This part closes the rear of a walk-behind stacker between its steel skirt and an upper cover. Datum: the skirt's top edge at the rear, on the centreline; r forward, y toward the steering side, h up.

- Skirt: 794 mm wide outside, rear corners R110, wall 5 mm. The deck is level with its top.
- Steel side walls begin at r = 229 and lean forward 0.8 degrees.
- Upper cover begins just above h = 164.
- Steering drum: 188.5 mm diameter, axis at r = 127, y = 250, rising past the upper cover's edge. Fixed posts stand within 126 mm of the axis, up to h = 84.
- Battery: rear face at r = 203, for y below -111, up to h = 214.
- Two steel tabs with M6 threads: faces at r = 5, h = 11, y = -150 and 60.
- It goes on from behind with the drum in place, and comes off for service.
- Knocks from feet; 800 a year.

The drum is already there when the cover goes on, so a round hole won't do. The opening is a slot, 196 mm wide and open at the front, which slides past the drum and leaves about 3.5 mm beside it.

Round the drum the cover rises to a platform just below the seam, over the stop posts. Elsewhere it starts about 60 mm high at the rear and climbs to pass behind the battery.

It is ABS with a 4 mm wall, injection moulded, because the edges must follow skirt, side walls and seam closely. The skin stays 0.8 mm inside the skirt's outline. The sides have 0.6 degrees of draft. The part leaves its mould leaning back 3 degrees, so the edges along the steel walls shut at nearly 4 degrees and don't scrape. Inside corners are rounded.

Two 8 mm holes, drilled afterwards, take steel sleeves, so the M6 screws don't crush the plastic.

These two screws are all that holds the cover, and alone they don't let it stand knocks on its sides. The lower front corners lie about 150 mm from the nearest fold, and without backing 100 N there is enough to bend them in by about 46 mm (3 x 100 x 150² / (2300 x 4³)). On the steering side only a block on the deck can stop the corner; on the other the battery's tray would, but after 15 mm. So the deck's designer is asked for a steel block inside each side, 30 mm long, 8 mm thick and 20 mm high, from r = 196 to 226, with its outer face at y = -391 and 391. It is welded along its inner side, where 6 mm remain to the tray. The cover slides on past the blocks with 1 mm to spare on each side, and a knock on a corner closes that gap and lands on steel. The cover depends on these blocks, and the deck doesn't have them yet. Until it does, the cover doesn't stand knocks on its sides, so they must be on the deck before the cover is made.

CAD program (CadQuery, mm):

```python
"""Lower cover. The brief's datum lies at x = -572, z = 248: r = x + 572, h = z - 248, and y is the same."""

import math
import cadquery as cq

BODY_Y = 397
BODY_REAR = -572
BODY_CORNER = 110
BODY_T = 5
SKIRT_TOP = 248
WALL_TOP = 772
WALL_EDGE_LOW, WALL_EDGE_TOP = -343, -336  # rear edge of the side walls
COVER_TAB = (47, 22, 6)  # length, height, thickness
COVER_SCREW_Y = (-150, 60)
COVER_WALL = 4  # the deck's two side blocks, still to be added there, must stand 1 mm inside it, behind the lower front corners
COVER_GAP = 0.8
COVER_DRAFT = 0.6
COVER_EDGE = 16
COVER_BLEND = 2
COVER_HOLE = 8
COVER_SEAT = 4.1
SEAM_Z = 412
RAMP = [(-402, 450), (-406, 385, 70), (-500, 325, 200), (-600, 300)]
PLATFORM_Y, PLATFORM_HOLE = 120, 98
DRIVE_X = -445
DRIVE_Y = 250


def outline(points):
    """The sketch inside lines through points (u, v); a third number rounds that corner."""
    sketch = cq.Sketch().face(cq.Wire.makePolygon([cq.Vector(p[0], p[1]) for p in points], close=True))
    for p in points:
        if len(p) > 2 and p[2] > 0:
            sketch = sketch.vertices(cq.selectors.NearestToPointSelector((p[0], p[1], 0))).fillet(p[2]).reset()
    return sketch


def shifted(points, by, closed=True):
    """The contour moved to its left, with radii to suit."""
    spots, moved = [cq.Vector(p[0], p[1]) for p in points], []
    for k, here in enumerate(spots):
        came = (here - spots[k - 1]).normalized() if closed or k else None
        goes = (spots[(k + 1) % len(spots)] - here).normalized() if closed or k < len(spots) - 1 else came
        came = goes if came is None else came
        reach = by / (1 + came.dot(goes))
        radius = points[k][2] - by * math.copysign(1, came.cross(goes).z) if len(points[k]) > 2 else 0
        moved.append((here.x - (came.y + goes.y) * reach, here.y + (came.x + goes.x) * reach, radius))
    return moved


COVER_Y = BODY_Y - COVER_GAP


def side_wall_room():
    """What the steel side walls take of the covers."""
    lean = (WALL_EDGE_TOP - WALL_EDGE_LOW) / (WALL_TOP - SKIRT_TOP)
    points = [(WALL_EDGE_LOW - COVER_GAP - 10 * lean, SKIRT_TOP - 10), (0, SKIRT_TOP - 10), (0, WALL_TOP), (WALL_EDGE_TOP - COVER_GAP, WALL_TOP)]
    return cq.Workplane("XZ", origin=(0, 2 * BODY_Y, 0)).polyline(points).close().extrude(4 * BODY_Y)


def lower_cover_body(wall):
    low, rear, front, corner = SKIRT_TOP - bool(wall), BODY_REAR + COVER_GAP, WALL_EDGE_LOW + 30, BODY_CORNER - COVER_GAP

    def prism(points, top):
        return cq.Workplane("XY", origin=(0, 0, low)).placeSketch(outline(shifted(points, wall))).extrude(top - low, taper=COVER_DRAFT)

    def is_brow(e):
        middle = e.Center()
        return (
            min(e.startPoint().z, e.endPoint().z) > low + 1
            and middle.z < RAMP[0][1] - 6
            and (abs(middle.y) > BODY_Y / 2 or middle.x < rear + 10)
        )

    ramp = (
        cq.Workplane("XZ", origin=(0, BODY_Y, 0))
        .placeSketch(outline([*shifted(RAMP, wall, closed=False), (RAMP[-1][0], low), (0, low), (0, RAMP[0][1])]))
        .extrude(2 * BODY_Y)
    )
    cover = (
        prism([(rear, -COVER_Y, corner), (front, -COVER_Y), (front, COVER_Y), (rear, COVER_Y, corner)], RAMP[0][1] - 5)
        .intersect(ramp)
        .edges()
        .filter(is_brow)
        .fillet(COVER_EDGE - wall)
    )

    # round the steering drum
    platform = (
        prism(
            [(rear + 2, PLATFORM_Y, 30), (front - 10, PLATFORM_Y, 30), (front - 10, COVER_Y - 2, 20), (rear + 2, COVER_Y - 2, corner - 2)],
            SEAM_Z - COVER_GAP - wall,
        )
        .faces(">Z")
        .edges()
        .fillet(10 - wall)
    )

    # blend the platform into the cover, along the edges that neither had before
    known = cq.Compound.makeCompound(cover.edges().vals() + platform.edges().vals())
    cover = (
        cover.union(platform)
        .edges()
        .filter(lambda e: known.distance(cq.Vertex.makeVertex(*e.positionAt(0.5).toTuple())) > 0.01)
        .fillet(COVER_BLEND + wall)
    )
    above = cq.Workplane("XY", origin=(0, 0, SEAM_Z + bool(wall))).rect(4 * BODY_Y, 4 * BODY_Y).extrude(100)
    return cover.cut(above)


def lower_cover_moulding():
    drive_hole = (
        cq.Workplane("XY", origin=(0, 0, SEAM_Z - 10))
        .moveTo(0, DRIVE_Y + PLATFORM_HOLE)
        .lineTo(DRIVE_X, DRIVE_Y + PLATFORM_HOLE)
        .threePointArc((DRIVE_X - PLATFORM_HOLE, DRIVE_Y), (DRIVE_X, DRIVE_Y - PLATFORM_HOLE))
        .lineTo(0, DRIVE_Y - PLATFORM_HOLE)
        .close()
        .extrude(12, taper=2)
    )
    return lower_cover_body(0).cut(lower_cover_body(COVER_WALL)).cut(side_wall_room()).cut(drive_hole)


cover_screws = (
    cq.Workplane("YZ", origin=(BODY_REAR + BODY_T - COVER_SEAT - 1, 0, SKIRT_TOP + COVER_TAB[1] / 2))
    .pushPoints([(y, 0) for y in COVER_SCREW_Y])
    .circle(COVER_HOLE / 2)
    .extrude(8)
)

result = lower_cover_moulding().cut(cover_screws)
```
